This part joins a below-elbow prosthesis to the wearer's stump and must stay on without straps. 200 a year, each to one person's measure.
- Datum: x along the socket's axis from the wrist face; z toward the side to which the elbow bends; y across.
- Stump, half width (y) x half height (z): 7 x 7 at x = 140, 31 x 33 at 184, 39 x 40 at 240 (over the elbow's bony sides), 29.5 x 35 at 276.
- The elbow's axis is near x = 244. At 120 degrees of bend, an upper arm of 35 mm radius must find room.
- Outer shell: round seat of radius 43.15 from x = 201 to its end at 215, outer radius 47. Ahead of the seat its bore tapers, to radius 42.3 at x = 190 and 35.9 at x = 160; on the +z side it is cut away along the same scoop as the socket. Four M3 screws enter radially at x = 208, at 12, 168, 235 and 305 degrees from -y toward +z.
- Two eared electrodes, 27 x 18 x 9.5, at x = 184 on the ±y sides, pressed to the skin and held against its push by silicone that peels off.
- Load: 21 N pull and 7 N m of bending. Sweat, all day.

No two stumps are alike, so I print the socket in PA12 straight from the measured sections; a mould or cast would serve one person only.

The inside follows the stump. It narrows from 78 mm wide over the elbow's bony sides to 59 mm behind them, so two wings reaching x = 282 have to spring outward as the arm goes in, then hold the 21 N pull. A cup on the -z side takes the point of the elbow and helps to stop turning. The wall is 3 mm, which leaves the wings able to flex. Between them the front is scooped back to about x = 181 for the bent upper arm. Square edges on wings, scoop and cup would chafe the skin, so they are rounded to at least 1 mm, inside and out. Only the scoop's outer edge stays square as far as the lip: there the shell's edge lies flush with it, 0.15 mm away, and I ask the shell's designer to round the outside of that edge to 1 mm.

A brim of 43 mm radius enters the shell's seat with 0.15 mm of play, and a lip covers the shell's end. Four 4 mm holes in the brim take threaded inserts, since screws cut straight into nylon would wear with repeated removal. Electrode windows are 0.4 mm oversize, with flat lands outside for the electrodes' ears. The electrodes stand 1.8 mm into the stump's room for steady contact.

The model, in build123d:

```python
"""Inner socket. Supracondylar: its wings spring over the elbow's epicondyles and hang the arm behind them, and keep it from turning."""

import math
from build123d import *

ARM_ROWS = [(11, 0, 21.2), (21, -0.05, 21.2), (40, -0.6, 21.6), (70, -1.5, 22.7), (100, -2.9, 25.3), (130, -4.2, 30.6), (160, -5, 38.4), (190, -5, 44.8), (215, -5, 47)]  # the outer shell's x, centre z and outside radius; this z counts from the wrist's axis, which lies 5 toward +z from the socket's
ARM_WALL, ARM_NECK_X, ARM_NECK_R = 2.5, 28, 18
BRIM_FROM, BRIM_R, BRIM_PLAY, BRIM_SCREW_X, BRIM_BLEND, INSERT_D, INSERT_L = 201, 43, 0.15, 208, 14, 4, 4
BRIM_ANGLES = [12, 168, 235, 305]
SOCKET_ROWS = [  # x, half width and half height of the stump's room, for an adult of 230 mm girth; the elbow bends toward +z
    (140, 7, 7), (143, 13.5, 14), (149, 19, 20), (158, 23.5, 25), (170, 27.5, 29.5), (184, 31, 33), (198, 33.5, 35.5), (212, 35.5, 37.5), (226, 37.5, 39),
    (240, 39, 40), (250, 38.5, 39.5), (260, 35, 37), (269, 30.5, 35), (276, 29.5, 35), (283, 31.5, 36)]  # widest over the epicondyles, narrowest behind them
SOCKET_WALL = 3
SOCKET_TRIM = [(174, 55), (181, 21, 16), (250, 22, 30), (282, 28, 14), (282, -10, 14), (262, -18, 10), (260, -55)]  # x, z, radius: a scoop in which the upper arm lies at 120 degrees, two wings, a cup round the olecranon
SCOOP_LIP = 3  # closes the gap between socket and shell along the scoop
EDGE_RADII = (1, 1.05, 1.1, 1.2)  # for the trimmed edges, which lie on skin: the first that the modeller can build on this stump's shape
ELECTRODE, ELECTRODE_ROW = (27, 18, 9.5), 5


def polar(radius, angle, centre=(0, 0)):
    return centre[0] + radius * math.cos(math.radians(angle)), centre[1] + radius * math.sin(math.radians(angle))


def along_x(x, y=0, z=0):
    """A plane across x whose sketch axes are y and z."""
    return Plane((x, y, z), x_dir=(0, 1, 0), z_dir=(1, 0, 0))


def plan(y):
    """A plane across y whose sketch axes are x and z; it extrudes toward -y."""
    return Plane((0, y, 0), x_dir=(1, 0, 0), z_dir=(0, -1, 0))


def span(u0, u1, v0, v1, radius=0):
    with BuildSketch(mode=Mode.PRIVATE) as sketch:
        with Locations(((u0 + u1) / 2, (v0 + v1) / 2)):
            if radius:
                RectangleRounded(abs(u1 - u0), abs(v1 - v0), radius)
            else:
                Rectangle(abs(u1 - u0), abs(v1 - v0))
    return sketch.sketch


def outline(corners):
    """A polygon from (u, v) or (u, v, corner radius)."""
    points = [c[:2] for c in corners]
    if sum(a[0] * b[1] - a[1] * b[0] for a, b in zip(points, points[1:] + points[:1])) < 0:
        points.reverse()
    with BuildSketch(mode=Mode.PRIVATE) as sketch:
        Polygon(*points, align=None)
        for corner in corners:
            if len(corner) > 2:
                fillet(sketch.vertices().sort_by_distance((*corner[:2], 0))[0], corner[2])
    return sketch.sketch


def hole(at, way, d, depth, sink=0, mode=Mode.SUBTRACT):
    """A round hole from at along way, with a 90 degree countersink of that diameter."""
    plane = Plane(at, z_dir=way)
    add(Solid.make_cylinder(d / 2, depth, plane), mode=mode)
    if sink:
        add(Solid.make_cone(sink / 2, d / 2, (sink - d) / 2, plane), mode=mode)


def radial(angle):
    """Outward from the socket's axis; 0 is -y, 90 is +z."""
    return Vector(0, *polar(1, 180 - angle))


ELBOW_X, ELBOW_Z, ELBOW_R = ARM_ROWS[-1]


def arm_loft(rows, ruled=False):
    with BuildPart(mode=Mode.PRIVATE) as body:
        for x, z, radius in rows:
            with BuildSketch(Plane((x, 0, z), x_dir=(0, 0, -1), z_dir=(1, 0, 0))):
                Circle(radius)
        loft(ruled=ruled)
    return body.part


def arm_room_rows(play=0):
    """The shell's long room, which ends in the seat for the socket's brim."""
    brim = BRIM_R + BRIM_PLAY
    return [(x, z, r - play) for x, z, r in ((ARM_NECK_X, 0, ARM_NECK_R), *((x, z, r - ARM_WALL) for x, z, r in ARM_ROWS[3:-1]), (BRIM_FROM, ELBOW_Z, brim), (ELBOW_X + 1, ELBOW_Z, brim))]


def trim_line(inset=0):
    """What is cut away at the elbow, seen from the side; about the socket's axis."""
    (start, top), (_, bottom) = SOCKET_TRIM[0], SOCKET_TRIM[-1]
    return plan(0) * Pos(-inset, -inset) * outline([*SOCKET_TRIM, (2 * start, bottom), (2 * start, top)])


def electrode_plane(side):
    """The electrode's inner face, 1.8 inside the socket's inner wall, z pointing outward; about the socket's own axis."""
    (x0, r0, _), (x, r, _), (x1, r1, _) = SOCKET_ROWS[ELECTRODE_ROW - 1:ELECTRODE_ROW + 2]
    slope = Vector(x1 - x0, side * (r1 - r0), 0).normalized()
    return Plane((x, side * (r - 1.8), 0), x_dir=slope, z_dir=(-abs(slope.Y), side * slope.X, 0))


def socket_loft(wall):
    """The stump's room, or with a wall the socket's outside, which reaches further round the stump's end."""
    with BuildPart(mode=Mode.PRIVATE) as body:
        for k, (x, half_width, half_height) in enumerate(SOCKET_ROWS):
            with BuildSketch(along_x(x - wall * max(1 - k / 4, 0))):
                Ellipse(half_width + wall, half_height + wall)
        loft()
    return body.part


def round_trim(edges):
    """Rounds what the trim leaves square, inside and out; along the scoop the shell covers the outer edge."""
    trim, room, square = trim_line(), socket_loft(0), []
    for edge in edges.filter_by(GeomType.LINE, reverse=True):  # the straight ones only cross the wall
        at = edge @ 0.5
        if trim.distance_to(Vertex(at.X, 0, at.Z)) < 0.01 and (at.X > ELBOW_X or room.distance_to(Vertex(at.X, at.Y, at.Z)) < 0.01):
            square.append(edge)
    for radius in EDGE_RADII:
        try:
            return fillet(square, radius)
        except ValueError:
            continue
    raise ValueError("the socket's edges are still square")  # such a socket must not be printed


length, width, height = ELECTRODE
lip = ELBOW_X + 0.1
with BuildPart() as scoop:
    add(Pos(0, 0, -ELBOW_Z) * arm_loft([*arm_room_rows(BRIM_PLAY)[-4:-1], (BRIM_FROM + 3, ELBOW_Z, BRIM_R - 1)], True))
    extrude(trim_line(SCOOP_LIP), 2 * ELBOW_R, both=True, mode=Mode.INTERSECT)
with BuildPart() as socket:
    add(socket_loft(SOCKET_WALL))
    add(scoop.part)
    revolve(outline([(BRIM_FROM + 1, 0), (BRIM_FROM + 1, BRIM_R - 1), (BRIM_FROM + 2, BRIM_R), (lip, BRIM_R), (lip, ELBOW_R), (lip + 2, ELBOW_R, 3), (lip + BRIM_BLEND, ELBOW_R - 8), (lip + BRIM_BLEND, 0)]), Axis.X)
    for side in (-1, 1):
        extrude(electrode_plane(side).offset(1.5) * span(-length / 2 - 2.5, length / 2 + 2.5, -width / 2 - 2.5, width / 2 + 2.5, 4), 4)
    add(socket_loft(0), mode=Mode.SUBTRACT)
    extrude(trim_line(), 2 * ELBOW_R, both=True, mode=Mode.SUBTRACT)
    round_trim(socket.edges())
    for side in (-1, 1):
        extrude(electrode_plane(side).offset(-5) * span(-length / 2 - 0.2, length / 2 + 0.2, -width / 2 - 0.2, width / 2 + 0.2, 2.2), 14, mode=Mode.SUBTRACT)
    for angle in BRIM_ANGLES:
        hole(Vector(BRIM_SCREW_X, 0, 0) + radial(angle) * (BRIM_R + 1), -radial(angle), INSERT_D, INSERT_L + 2)

result = socket.part
```
